- Lift-out filter housing of a pool robot. Dirty water enters from below and leaves through the sides.
- Datum: x from the mid-plane, y along travel, z from the floor.
- It drops through a hatch, x ±127.2, y −109.5 to 44, in a plate whose top is at z 211, and must cover the gap there.
- Hull guides: a slot for a 3 mm tongue on each side at y −98, with a rest at z 50.
- Filter panels snap in from inside, centred at z 140: two of 204 × 130 mm facing along y, two of 104 × 130 mm facing along x.
- Below: a hinged door on 4 mm pins at y 37, z 50, latched at the opposite side at z 64. It carries 20 N of wet debris.
- Above: a leaf net hangs on the rim.
- Lifting handle: pins at x 0, z 222; its legs bear on faces at y −111.9 and 38.9, with a 4 × 2 mm friction ring under each.
- 30,000 a year; chlorine, daily handling.

Panels fill all four sides and the door forms the floor, so the basket itself is only an open rectangular tube. PP suits it: light, tough when dropped and little affected by pool chlorine.

It measures 244 × 139 mm at the top, with 3 mm walls and 0.6° of draft toward the foot. That leaves 5 mm to the hatch at the sides, and room behind for the door's hinge lugs.

A collar at z 211 reaches 3 to 4 mm past the hatch's edge and covers the gap, so little water bypasses the filters. Tongues on both sides slide into the hull's slots and locate the basket.

Bosses carry the handle's pins in tight 4 mm holes. Round each hole a seat 1.6 mm deep squeezes the 2 mm friction ring by 20%. A small barb at z 64 takes the door's latch.

The injection mould has a core from the top and a slide on each wall, which also form the windows and pin holes.

The part in FreeCAD (millimetres):

```python
"""Basket."""

import FreeCAD as App
import Part
from FreeCAD import Vector
from math import radians, tan

THIN = 3  # lid, basket and small mouldings
DRAFT = 0.6
SIDES = (1, -1)
PIN_TIGHT = 4
BASKET_SEAT_Z = 40
DECK_SEAT_Z = 211
BASKET = ((-122, -106, 7), (122, -106, 7), (122, 33, 7), (-122, 33, 7))
BASKET_FOOT_Z = BASKET_SEAT_Z + THIN
BASKET_TOP_Z = 232.5
FILTER_Z = 140
FILTER_HEIGHT = 130
FILTER_LONG = 204
FILTER_SHORT = 104
BASKET_COLLAR = ((-131, -113.5), (131, -113.5), (131, 48), (-131, 48))
BAIL_Z = 222
PIVOT_BOSS = 6
FRICTION_SEAT_D = 8.8
FRICTION_SEAT_DEEP = 1.6
DOOR_HINGE_Y = 37
DOOR_HINGE_Z = 50
DOOR_LATCH_Z = 64
GUIDE_Y, GUIDE_T, GUIDE_X, GUIDE_SEAT_Z, GUIDE_TOP_Z = -98, 3, 126, 50, 76  # the basket's tongues and their slots in the hull


def rect(u0, u1, v0, v1, inset=0):
    """The corners of a closed rectangle, moved inward by inset."""
    u0, u1, v0, v1 = u0 + inset, u1 - inset, v0 + inset, v1 - inset
    return ((u0, v0), (u1, v0), (u1, v1), (u0, v1), (u0, v0))


def lean(length, draft=DRAFT):
    return abs(length) * tan(radians(draft))


def basket_outline(z, inset):
    """The basket's rounded outline at a height, moved inward by inset."""
    arcs = []
    for (x, y, r), (dx, dy, turn) in zip(BASKET, ((1, 1, 180), (-1, 1, 270), (-1, -1, 0), (1, -1, 90))):
        centre = Vector(x + dx * r, y + dy * r, z)
        arcs.append(Part.makeCircle(r - inset, centre, Vector(0, 0, 1), turn, turn + 90))
    edges = []
    for arc, following in zip(arcs, arcs[1:] + arcs[:1]):
        edges += [arc, Part.makeLine(arc.Vertexes[-1].Point, following.Vertexes[0].Point)]
    return Part.Wire(edges)


def tapered_basket(start, end, inset=0):
    """The basket's outline with draft, which narrows from start to end."""
    return Part.makeLoft([basket_outline(start, inset), basket_outline(end, inset + lean(end - start))], True, True)


def rod(face, out, start, end, d, draft=0):
    """A boss or hole along out, from start to end as measured from face; with draft it narrows from start to end."""
    length = end - start
    foot = face + out * start
    if draft:
        return Part.makeCone(d / 2, d / 2 - lean(length, draft), length, foot, out)
    return Part.makeCylinder(d / 2, length, foot, out)


def paired(shape):
    return [shape, shape.mirror(Vector(0, 0, 0), Vector(1, 0, 0))]


def basket_inset(z):
    return lean(BASKET_TOP_Z - z)


def basket_walls():
    """A place on each wall's outer face, in the middle of its window, with z outward and y up, and the window's width."""
    (x0, y0, _), _, (x1, y1, _), _ = BASKET
    middle = (y0 + y1) / 2
    spots = ((0, y1 - middle, FILTER_LONG), (180, y1 - middle, FILTER_LONG), (90, x1, FILTER_SHORT), (270, x1, FILTER_SHORT))
    walls = []
    for turn, reach, width in spots:
        place = App.Placement(Vector(0, middle, FILTER_Z), App.Rotation(Vector(0, 0, 1), turn + 180))
        place = place * App.Placement(Vector(0, basket_inset(FILTER_Z) - reach, 0), App.Rotation(Vector(1, 0, 0), 90 + DRAFT))
        walls.append((place, width))
    return walls


def filter_window(width):
    box = Part.makeBox(width, FILTER_HEIGHT, THIN + 2, Vector(-width / 2, -FILTER_HEIGHT / 2, -THIN - 1))
    return box.makeFillet(6, [e for e in box.Edges if e.BoundBox.ZLength > THIN])


def basket_pivots():
    """Place on the wall's face and the way outward, for the handle's and the door's pins."""
    bail = [(Vector(0, y - way * basket_inset(BAIL_Z), BAIL_Z), Vector(0, way, 0)) for y, way in ((BASKET[0][1], -1), (BASKET[2][1], 1))]
    door = [(Vector(s * (BASKET[1][0] - basket_inset(DOOR_HINGE_Z)), DOOR_HINGE_Y, DOOR_HINGE_Z), Vector(s, 0, 0)) for s in SIDES]
    return bail, door


def basket_side_holes():
    """The windows; and the pins' holes, which for the handle have a seat for a friction ring."""
    holes = []
    for place, width in basket_walls():
        holes.append(filter_window(width).transformed(place.toMatrix()))
    bail, door = basket_pivots()
    for face, out in bail:
        holes.append(rod(face, out, -THIN - 1, PIVOT_BOSS, PIN_TIGHT))
        holes.append(rod(face, out, PIVOT_BOSS - FRICTION_SEAT_DEEP, PIVOT_BOSS + 1, FRICTION_SEAT_D))
    for face, out in door:
        holes.append(rod(face, out, -7, PIVOT_BOSS, PIN_TIGHT))
    return holes


def door_latch_y():
    return BASKET[0][1] + basket_inset(DOOR_LATCH_Z)


def door_lug(lug_x):
    """A lug with rounded rear corners, whose inner side has draft."""
    y, z = DOOR_HINGE_Y, DOOR_HINGE_Z
    corners = ((y - 12, z - 5.7), (y + 5.5, z - 5.5), (y + 5.5, z + 5.5), (y - 12, z + 5.7), (y - 12, z - 5.7))
    profile = Part.makePolygon([Vector(lug_x - 5, v, w) for v, w in corners])
    lug = Part.Face(profile).extrude(Vector(5, 0, 0))
    lug = lug.makeFillet(5, [e for e in lug.Edges if e.BoundBox.XLength > 4 and e.CenterOfMass.y > y])
    start, end = BASKET[2][1] - 10, y + 7
    sections = []
    for at, inset in ((start, 0), (end, lean(end - start))):
        sections.append(Part.makePolygon([Vector(u, at, w) for u, w in rect(lug_x - 5, lug_x + 1, 0, 100, inset)]))
    return lug.common(Part.makeLoft(sections, True, True))


def collar():
    (x0, y0), _, (x1, y1), _ = BASKET_COLLAR
    levels = ((DECK_SEAT_Z - 0.05, 16), (DECK_SEAT_Z + 0.25, 0), (DECK_SEAT_Z + THIN, 0), (DECK_SEAT_Z + THIN + 0.3, 16))
    sections = [Part.makePolygon([Vector(x, y, z) for x, y in rect(x0, x1, y0, y1, inset)]) for z, inset in levels]
    return Part.makeLoft(sections, True, True)


basket = tapered_basket(BASKET_TOP_Z, BASKET_FOOT_Z)
bail, door = basket_pivots()
lug_x = door[0][0].x - 0.5  # the door hinges behind the rear wall
additions = paired(door_lug(lug_x))
additions += [rod(face, out, -1, PIVOT_BOSS, 12, DRAFT) for face, out in bail]
additions += [rod(face, out, -1, PIVOT_BOSS - 3, 9.5, DRAFT) for face, out in door]
additions.append(collar())
y = door_latch_y()  # the door's latch hooks over this barb
barb = ((y + 1, DOOR_LATCH_Z), (y - 3, DOOR_LATCH_Z), (y - 3, DOOR_LATCH_Z - 0.8), (y + 1, DOOR_LATCH_Z - 7), (y + 1, DOOR_LATCH_Z))
additions.append(Part.Face(Part.makePolygon([Vector(-7, v, w) for v, w in barb])).extrude(Vector(14, 0, 0)))
tongue_x = BASKET[1][0] - 4
additions += paired(Part.makeBox(GUIDE_X - tongue_x, GUIDE_T, GUIDE_TOP_Z + 4 - GUIDE_SEAT_Z, Vector(tongue_x, GUIDE_Y - GUIDE_T / 2, GUIDE_SEAT_Z)))  # tongues
basket = basket.multiFuse(additions).removeSplitter()
basket = basket.cut(tapered_basket(BASKET_TOP_Z + 1, BASKET_FOOT_Z - 1, THIN))
for hole in basket_side_holes():
    basket = basket.cut(hole)

result = basket.removeSplitter()
Part.show(result)
```
